- A shield between a hot combustion chamber and the painted casing round it, with fan air flowing on both sides.
- Datum: the casing's front end, on the common axis; angles from the top.
- Chamber: 300 mm outside, from x = 196 to 866, at about 600 °C. Its gas outlet is at x = 130.
- Casing: bore 398 mm.
- Six brackets join them at x = 250 and 787, at 0°, 120° and 240°. Each passes through the shield with a neck 32 mm long and 26 mm wide; shoulders under the shield support it at radius 175.4 mm.
- The brackets are put in from inside the shield before the chamber. Their feet, 13 to 29 mm each side of centre, are then spot-welded to the chamber from outside.
- Heating moves the front brackets 3.4 mm forward of the rear ones.
- Unburnt fuel drains through 6 mm holes at x = 300, at the bottom.
- 1,500 a year.

The shield only has to stop radiation and guide air, so it is thin: 0.6 mm 430 stainless, laser-cut flat, rolled and seam-welded. It is 352 mm outside, which leaves 25 mm of air to the chamber and 23 mm to the casing.

It runs from x = 30 to 850. The front 100 mm stand ahead of the gas outlet and shade the casing's mouth.

The front slots, 32.3 x 27.2 mm, fit the bracket necks closely and locate the shield. The rear slots are 4 mm longer toward the rear, so the shield can ride forward with the front brackets.

The bracket feet would be hidden under the sheet. I therefore cut a 32 x 20 mm window over each, 6° either side of the bracket, for the welding electrode. The windows run into the slots.

A 6 mm hole continues the drain. The seam lies at 60°, midway between two rows of slots.

The model, in OpenSCAD:

```openscad
// Heat deflector.

$fn = 96;

SHELL_R = 200;
CHAMBER_R = 150;
WALL_X = 850;
WEEP_X = 300;
WEEP_D = 6;
SLEEVE_R = 176;
SLEEVE_T = 0.6;
SLEEVE_X = 30;
BRACKET_X = [250, 787];
BRACKET_ANGLES = [0, 120, 240];
BRACKET_W = 26;
BRACKET_NECK = 32;
SLEEVE_SLOT = [BRACKET_NECK + 0.3, BRACKET_W + 1.2];
GROWTH = 4;  // the hot chamber grows forward in slots
WINDOW = [32, 20];  // in the heat deflector over each foot, for the spot welder's electrode
WINDOW_ANGLE = 6;
SIDES = [-1, 1];

// A cutter through the sleeve at a place round the shell's axis, from an outline drawn facing outward.
module radial(x, angle) {
    rotate([angle, 0, 0])
        translate([x, 0, CHAMBER_R])
            linear_extrude(SHELL_R - CHAMBER_R)
                children();
}

module sleeve() {
    translate([SLEEVE_X, 0, 0])
        rotate([0, 90, 0])
            linear_extrude(WALL_X - SLEEVE_X)
                difference() {
                    circle(r = SLEEVE_R, $fn = 360);
                    circle(r = SLEEVE_R - SLEEVE_T, $fn = 360);
                }
}

module window() {
    hull()
        for (s = SIDES)
            translate([0, s * (WINDOW[0] - WINDOW[1]) / 2])
                circle(d = WINDOW[1]);
}

difference() {
    sleeve();

    // The front slots locate it; the rear ones let the chamber grow.
    for (i = [0, 1], angle = BRACKET_ANGLES) {
        x = BRACKET_X[i];
        more = i * GROWTH;
        radial(x + more / 2, angle)
            square([SLEEVE_SLOT[0] + more, SLEEVE_SLOT[1]], center = true);
        for (s = SIDES)
            radial(x, angle + s * WINDOW_ANGLE)
                window();
    }

    radial(WEEP_X, 180)
        circle(d = WEEP_D);
}
```
